- Closes the lowest bay of a walking exoskeleton's back frame, where a 50 W resistor burns the energy that the legs return.
- Datum: the frame's flat rim, its middle line and the hip axis height. The rim is 116 mm wide with 3 mm side walls and ends 60 mm below the datum height, with 8 mm corners.
- A pelvic block crosses the rim from 8 mm above the datum height upward and stands 45 mm out behind it. The cover should not stand out further.
- M3 threads in the rim, 50 mm each side of the middle and 52 mm below the datum height.
- The resistor is 50 mm wide, centred 20 mm below the datum height. Its top lies 18.5 mm inside the rim, and its fuse opens at 130 °C.
- Heat must get out; fingers must stay out. Knocks from chairs.
- 100 a year.

A hot resistor sits right behind this cover, so I make it a hood and not a flat lid. It stands 25 mm off the rim, which puts its 2.5 mm back 41 mm from the resistor and still leaves it 20 mm inside the pelvic block. Four slots, 60 x 3 mm, lie over the resistor and just below it: wide enough for air, too narrow for a finger.

At 100 a year I have it laser-sintered in PA12. That needs no mould, and the hollow hood with its screw posts comes out in one piece. The walls are 2.5 mm, to sit on the frame's 3 mm walls, and the outer edge is rounded by 6 mm for knocks.

Two 10 mm posts take the M3 screws. The heads sit 3 mm above the rim at the bottom of 6.4 mm wells, so short screws do and the clamping force goes straight into the frame, not through the hood. The top edge stops 1 mm under the pelvic block.

The model, in CadQuery:

```python
"""Tail cover. x runs backward, with the frame's rim at x = 167; y = 0 is the middle line, and z runs up from the hip axis height."""

import cadquery as cq

CLEARANCE = {3: 3.4, 4: 4.5, 5: 5.5, 6: 6.6}
VENT_PITCH = 10
FRAME_RIM = 167
COVER_BACK = 192
FRAME_HALF, FRAME_BOTTOM = 58, -60
PELVIS_BOTTOM = 8
TAIL_SCREWS = [(-50, -52), (50, -52)]


def across(level):
    """A workplane across x at a level, with y and z as its axes."""
    return cq.Workplane("YZ", origin=(level, 0, 0))


def hood_block(low, high, inset, end):
    """The hood's rounded outline, drawn in by inset, from the frame's rim to end."""
    return (
        across(FRAME_RIM)
        .center(0, (low + high) / 2)
        .rect(2 * (FRAME_HALF - inset), high - low - 2 * inset)
        .extrude(end - FRAME_RIM)
        .edges("|X")
        .fillet(8 - inset)
    )


def hood_over_frame(low, high, screws):
    """A printed cover on the back frame's rim, with sunk screw seats."""
    bosses = across(FRAME_RIM).pushPoints(screws).circle(10 / 2).extrude(COVER_BACK - 2 - FRAME_RIM)
    holes = across(FRAME_RIM).pushPoints(screws).circle(CLEARANCE[3] / 2).extrude(4)
    seats = across(FRAME_RIM + 3).pushPoints(screws).circle(6.4 / 2).extrude(30)
    return (
        hood_block(low, high, 0, COVER_BACK)
        .faces(">X")
        .edges()
        .fillet(6)
        .cut(hood_block(low, high, 2.5, COVER_BACK - 5))
        .cut(hood_block(low, high, 5, COVER_BACK - 2.5))
        .union(bosses)
        .cut(holes)
        .cut(seats)
    )


cover = hood_over_frame(FRAME_BOTTOM, PELVIS_BOTTOM - 1, TAIL_SCREWS)
vents = (
    across(COVER_BACK)
    .pushPoints([(0, z) for z in range(-42, -5, VENT_PITCH)])  # over the brake resistor
    .rect(60, 3)
    .extrude(-3)
    .edges("|X")
    .fillet(1.4)
)

result = cover.cut(vents)
```
